Gripper, camera and hose holder all hang from one adapter at the end of a robot arm, where every gram counts against a 12 kg payload. Taking the flange's centre as zero, the flange above has four M6 threads on a 50 mm circle at 45°, a centring recess 31.5 mm across and 6 mm deep, and a 6 mm pin at (25, 0). An 84 mm square gripper stack lies flat underneath, on four M5 screws in a 66 mm square. A camera 18 x 56 mm hangs at (95, 0) on two M4 screws at y ±15, driven from above, and its 10 mm plug rises through at (75, 0). The hose bracket lies on top, on M5 screws at (-59, ±12). Each robot has one, which makes 150 a year.

Everything here joins on two parallel faces, so a flat plate is enough: 8 mm 6061-T6, laser cut, then milled, drilled, tapped and anodised.

The middle is an 86 mm square, just larger than the gripper stack. From it a 50 mm wide tongue runs out to x = 104 for the camera, and a 48 mm one to x = -70 for the hose bracket. Cutting away the corners beside them saves weight.

The four M6 screws are countersunk from below, because the gripper stack covers them. Their heads take 3.4 mm, leaving 4.6 mm of plate under the cone. One pin doesn't fix an angle: in a plain round hole, the plate could swing about it by up to about 0.2°, since the M6 threads leave some 0.14 mm to each side, 46 mm from the pin. So the top has a 31.5 H7 recess 3 mm deep at the centre, and bonded into it a centring ring 31.5 h6 across, 8 mm high and with a 25 mm bore, which reaches 5 mm into the flange. The pin enters a slot 6 F7 wide and 7 mm long toward the centre, so that ring and pin don't fight over the 25 mm between them. The ring has at most 0.02 mm of play to each side in the flange and the pin 0.01 mm in its slot; over 25 mm, that brings the tool back to within 0.07°. Both fits hold after anodising. In aluminium, the ring weighs no more than the recess saves. The M5 threads get the full 8 mm, or 1.6 diameters. The camera's screws pass through 4.5 mm holes, and its plug has 0.5 mm of room all round in an 11 mm hole.

The part in FreeCAD (millimetres):

```python
"""Tool plate. z = 0 is its underside; the flange's face lies on its top, at z = 8."""

import FreeCAD as App
import Part
from FreeCAD import Vector
from math import cos, radians, sin

CLEAR = {3: 3.4, 4: 4.5, 5: 5.5, 6: 6.6, 8: 9.0, 10: 11.0}
SUNK_HEAD = 2.24  # ISO 10642, times the thread
ISO_PCD = 50
ISO_M = 6
ISO_DOWEL = 6
ISO_RECESS, RING_IN = 31.5, 3  # the flange's recess, H7 here too; how deep the centring ring is bonded into the plate
PIN_SLOT = 7  # length of the pin's slot, toward the centre; its width is F7
TOOL_PLATE_T = 8
GRIPPER_W = 80
GRIPPER_BOLTS = 66
CAMERA_X, CAMERA_SIZE, CAMERA_SCREWS, CAMERA_PLUG = 95, (18, 56, 77), 30, (75, -18, 18)  # CAMERA_PLUG: its x, and the heights of its thread and of its top from the flange's face
BRACKET_X = -59


def ring_of(diameter, count, start=0.0):
    """Points on a bolt circle."""
    return [(diameter / 2 * cos(radians(start + 360 * k / count)), diameter / 2 * sin(radians(start + 360 * k / count))) for k in range(count)]


def corners(length, width):
    return [(x * length / 2, y * width / 2) for x in (-1, 1) for y in (-1, 1)]


def pair(x, span):
    return [(x, -span / 2), (x, span / 2)]


def slot(length, width, height, x, y):
    """Runs along x."""
    r = width / 2
    s = length / 2 - r
    wire = Part.Wire([
        Part.LineSegment(Vector(x - s, y - r, 0), Vector(x + s, y - r, 0)).toShape(),
        Part.Arc(Vector(x + s, y - r, 0), Vector(x + s + r, y, 0), Vector(x + s, y + r, 0)).toShape(),
        Part.LineSegment(Vector(x + s, y + r, 0), Vector(x - s, y + r, 0)).toShape(),
        Part.Arc(Vector(x - s, y + r, 0), Vector(x - s - r, y, 0), Vector(x - s, y - r, 0)).toShape(),
    ])
    return Part.Face(wire).extrude(Vector(0, 0, height))


def drill(part, points, diameter, depth):
    """Holes that enter at the plate's top and run down."""
    return part.cut([Part.makeCylinder(diameter / 2, depth, Vector(x, y, TOOL_PLATE_T - depth)) for x, y in points])


def countersink(part, points, thread, depth):
    """Countersunk holes that enter at the underside and run up."""
    hole, head = CLEAR[thread] / 2, SUNK_HEAD * thread / 2
    sink = head - hole
    for x, y in points:
        cone = Part.makeCone(head, hole, sink, Vector(x, y, 0))
        shank = Part.makeCylinder(hole, depth - sink, Vector(x, y, sink))
        part = part.cut(cone.fuse(shank))
    return part


half, tip, heel = GRIPPER_W / 2 + 3, CAMERA_X + CAMERA_SIZE[0] / 2, BRACKET_X - 11
side = [(heel, 24), (-half, 24), (-half, half), (half, half), (half, 25), (tip, 25)]
points = [Vector(x, y, 0) for x, y in side + [(x, -y) for x, y in side[::-1]]]
plate = Part.Face(Part.makePolygon(points + points[:1])).extrude(Vector(0, 0, TOOL_PLATE_T))
plate = plate.makeFillet(4, [e for e in plate.Edges if e.BoundBox.ZLength > TOOL_PLATE_T / 2])

plate = countersink(plate, ring_of(ISO_PCD, 4, 45), ISO_M, TOOL_PLATE_T)
plate = drill(plate, [(0, 0)], ISO_RECESS, RING_IN)
plate = plate.cut(slot(PIN_SLOT, ISO_DOWEL, TOOL_PLATE_T, ISO_PCD / 2, 0))
plate = drill(plate, corners(GRIPPER_BOLTS, GRIPPER_BOLTS) + pair(BRACKET_X, 24), 5, TOOL_PLATE_T)
plate = drill(plate, pair(CAMERA_X, CAMERA_SCREWS), CLEAR[4], TOOL_PLATE_T)
plate = drill(plate, [(CAMERA_PLUG[0], 0)], 11, TOOL_PLATE_T)

result = plate.removeSplitter()
Part.show(result)
```
